This part ends the swing of a prosthetic elbow at both limits, 125° apart, and must bear 30 N m there. It sits on the axle's hexagon, 14 mm across flats. Measured along the axle from the elbow's centre, it has from 19.6 mm to 25.7 mm. Two fixed aluminium lugs stand in its way, from 11.5 to 20 mm out and up to 23.2 mm along the axle. Each lug's flat face runs parallel to a radius, 4.5 mm beside it, and is broken by a 4.1 mm wide rubber buffer at 15.2 mm radius. At mid-swing the radius between the lugs lies 12.5° from a corner of the hexagon. A ball-shaped cover of 31.2 mm inner radius, centred on the elbow, closes over everything. 500 a year.

Flat contact is what keeps the stress down. The arm is 9 mm wide, so at either limit its side lies flush on the lug's face. About 14 mm² touches outside the buffer; 30 N m at 15.5 mm radius is 1.9 kN, or 140 MPa. Aluminium 7075-T6 bears that.

The arm reaches 20 mm radius. At its full 6.1 mm thickness the tip would strike the cover, so beyond 17 mm radius it is stepped down and ends at 23.4 mm. That still covers the lug's height and leaves 0.4 mm to the ball.

A 21 mm hub leaves 2.4 mm of wall at the hexagon's corners. Fillets of 2.5 mm join arm and hub, and end before the lug's face begins.

Outline and step are milled from two sides, and the hexagon is broached at its set angle to the arm.

CAD program (build123d, mm):

```python
"""Stop dog."""

from math import cos, radians, sin
from build123d import *

ELBOW_RANGE = (10, 135)
AXLE_HEX = 14
AXLE_SHOULDER = 25.7
DOG_Y, DOG_HUB_D, DOG_R, DOG_HALF, DOG_FILLET, DOG_STEP = 19.6, 21, 20, 4.5, 2.5, (17, 23.4)  # beyond that radius it ends at that y


def polar(radius, angle, centre=(0, 0)):
    return centre[0] + radius * cos(radians(angle)), centre[1] + radius * sin(radians(angle))


DOG_ANGLE = 270 + sum(ELBOW_RANGE) / 2 - 90  # on the axle, as the forearm sees it


def across(y):
    """The side-view plane at y: sketch x is x, sketch y is z, and it faces -y."""
    return Plane.XZ.offset(-y)


with BuildPart() as dog:
    with BuildSketch(across(AXLE_SHOULDER)) as outline:
        Rectangle(DOG_R, 2 * DOG_HALF, rotation=DOG_ANGLE, align=(Align.MIN, Align.CENTER))
        Circle(DOG_R, mode=Mode.INTERSECT)
        Circle(DOG_HUB_D / 2)
        fillet(outline.vertices().sort_by_distance(polar(DOG_HUB_D / 2, DOG_ANGLE))[:2], DOG_FILLET)
        RegularPolygon(AXLE_HEX / 2, 6, major_radius=False, mode=Mode.SUBTRACT)
    extrude(amount=AXLE_SHOULDER - DOG_Y)
    with BuildSketch(across(AXLE_SHOULDER)):  # its tip passes under the ball
        Circle(2 * DOG_R)
        Circle(DOG_STEP[0], mode=Mode.SUBTRACT)
    extrude(amount=AXLE_SHOULDER - DOG_STEP[1], mode=Mode.SUBTRACT)

result = dog.part
```
